PTFE lip seals keep bearing oil and grease out of the gas in a dry vacuum pump. They would wear the ductile iron shafts, so each seal needs a replaceable running track.

- The track sits on a 17 mm ground journal, between a 22 mm shaft shoulder and the inner ring of a 17 mm bearing, 10 mm further out. It passes the bearing's clamping force to the shoulder.
- The lip is made for a 22 mm shaft and touches between 5 and 6.5 mm from the shoulder.
- The seal is pushed on over the track from the bearing's side, after the track is on the shaft.
- Speed: 7,000 rpm, round the clock for years.
- Around it: PFPE oil or grease, nitrogen, and traces of process gas with water vapour.
- Four go into each pump, so 4,000 a year.

At 7,000 rpm the lip rubs at 3.14 x 0.022 m x 7,000 / 60 = 8 m/s, day and night. The track therefore has to be hard, and the vapour asks for stainless: 440C gives both, at 58 HRC. The sleeve is turned, hardened and then ground. The track is plunge-ground, since a spiral mark would carry oil along under the lip.

Bore, outside and length follow the journal, the lip and the gap to the bearing: 17, 22 and 10 mm, which leaves a 2.5 mm wall. Both ends are square, so the clamping force passes straight through.

Each end tapers from 22 to 21.2 mm over 1.2 mm. That is too little to open the lip unaided: its free diameter is smaller than the shaft's, and seals of this size want a lead-in that starts at about 19.5 mm. The track's end edge stands 0.85 mm outside that and can cut the PTFE. A taper from 19.5 mm on the sleeve itself would leave the bearing a ring only 0.25 mm wide to press on, since the rounding at its bore can reach out to 19 mm. Each seal is therefore pushed on over a smooth thimble, bored 17.1 mm to slip over the journal, which widens from 18 to 22 mm over 10 mm and butts against the track. The thimble covers the end's edge, and comes off before the bearing goes on. It is a tool, needed at the assembly bench and wherever seals are replaced. The full diameter between the tapers is 7.6 mm long and ends 2.3 mm beyond the lip. With both ends alike, the sleeve cannot be fitted the wrong way round. Small chamfers in the bore start it on the journal.

CAD program (CadQuery, mm):

```python
"""Seal sleeve."""

import cadquery as cq

SHAFT_SEAL = 22
BEARING_BORE = 17
SEAL_SLEEVE_L, SEAL_SLEEVE_LEAD = 10, (0.8, 1.2)  # lead-in for the lip, which comes over a thimble: off the diameter, and long
EDGE = 0.3


def turned(points):
    """Revolves (diameter, z) corners about z."""
    return cq.Workplane("XZ").polyline([(d / 2, z) for d, z in points]).close().revolve(360, (0, 0), (0, 1))


(less, long), mouth = SEAL_SLEEVE_LEAD, BEARING_BORE + 2 * EDGE
result = turned([
    (BEARING_BORE, EDGE),
    (mouth, 0),
    (SHAFT_SEAL - less, 0),
    (SHAFT_SEAL, long),
    (SHAFT_SEAL, SEAL_SLEEVE_L - long),
    (SHAFT_SEAL - less, SEAL_SLEEVE_L),
    (mouth, SEAL_SLEEVE_L),
    (BEARING_BORE, SEAL_SLEEVE_L - EDGE),
])
```
